- What it does: ties a motor controller in its plastic tray down onto a drone's arm tube.
- Datum: the tube's axis, z toward the tray; x runs outward along the arm from the motor's axis.
- Tube: 40 mm outside, carbon with a thin wall that must not be drilled or dented here.
- Tray: 48 mm wide, from x = -168 to -58, with upright sides from z = 14 to 33. Each side has a 2.3 mm pilot hole for a tapping screw at x = -138, z = 18.5.
- Tray, controller and its metal cover weigh about 0.15 kg together. On half the arms they hang under the tube, so the strap carries them.
- Rotor vibration, hard landings, rain.
- It must come off and go back on while other parts close both ends of the tube.
- 400 a year.

Because the tube's ends are taken, the strap is an open U that slips on from below. Its band follows the tube's underside and widens to two upright flanks, 48 mm apart, that lie against the tray's sides. A 3.2 mm hole in each takes a tapping screw, so the tube stays undrilled.

The load is small: at 10 g, 0.15 kg pulls with 15 N. It pulls near the tray's middle, 25 mm outboard of the strap, and the tray's inner end, 30 mm inboard, levers against the tube. The strap therefore holds 15 x (25 + 30) / 30 = 27.5 N, half of it in each flank. Beside a screw hole each flank has 2.3 x (8 - 3.2) = 11 mm² left, which gives 1.25 MPa. Each flank also stands 4 mm outside the band, and 13.8 N x 4 mm on 8 x 2.3² / 6 = 7 mm³ bends it with up to 8 MPa, where PA12 bears over 40. An 8 mm wide band, 2.4 mm thick, is therefore ample in PA12, and it is softer than the carbon it bears on.

Powder printing suits the shape, whose curve and flanks would otherwise need a mould. A small ridge runs along the bottom.

The model, in CadQuery:

```python
"""Controller strap."""

import cadquery as cq

TUBE_D = 40
ESC_HALF = 24
ESC_Z = (14, 33)
ESC_STRAP_X, ESC_STRAP_Z = -138, 18.5


def at_x(x):
    return cq.Workplane("YZ", origin=(x, 0, 0))


def both_sides(half):
    """A half outline at +x and its mirror image."""
    return [*half, *((-p[0], *p[1:]) for p in reversed(half))]


r, top = TUBE_D / 2, ESC_STRAP_Z + 4.5
plane = at_x(ESC_STRAP_X - 4)

outer = both_sides([(r + 2.4, 0), (ESC_HALF + 2.3, ESC_Z[0] - 2), (ESC_HALF + 2.3, top)])
tab = both_sides([(3, -r - 8), (4, -r)])
inner = both_sides([(r, 0), (ESC_HALF, ESC_Z[0] - 1.5), (ESC_HALF, top)])

strap = (
    plane.circle(r + 2.4).extrude(8)
    .union(plane.polyline(outer).close().extrude(8))
    .union(plane.polyline(tab).close().extrude(8))
    .cut(plane.circle(r).extrude(8))
    .cut(plane.polyline(inner).close().extrude(8))
)
strap = strap.cut(
    cq.Workplane("XZ", origin=(ESC_STRAP_X, 0, ESC_STRAP_Z)).circle(3.2 / 2).extrude(30, both=True)
)

result = strap
```
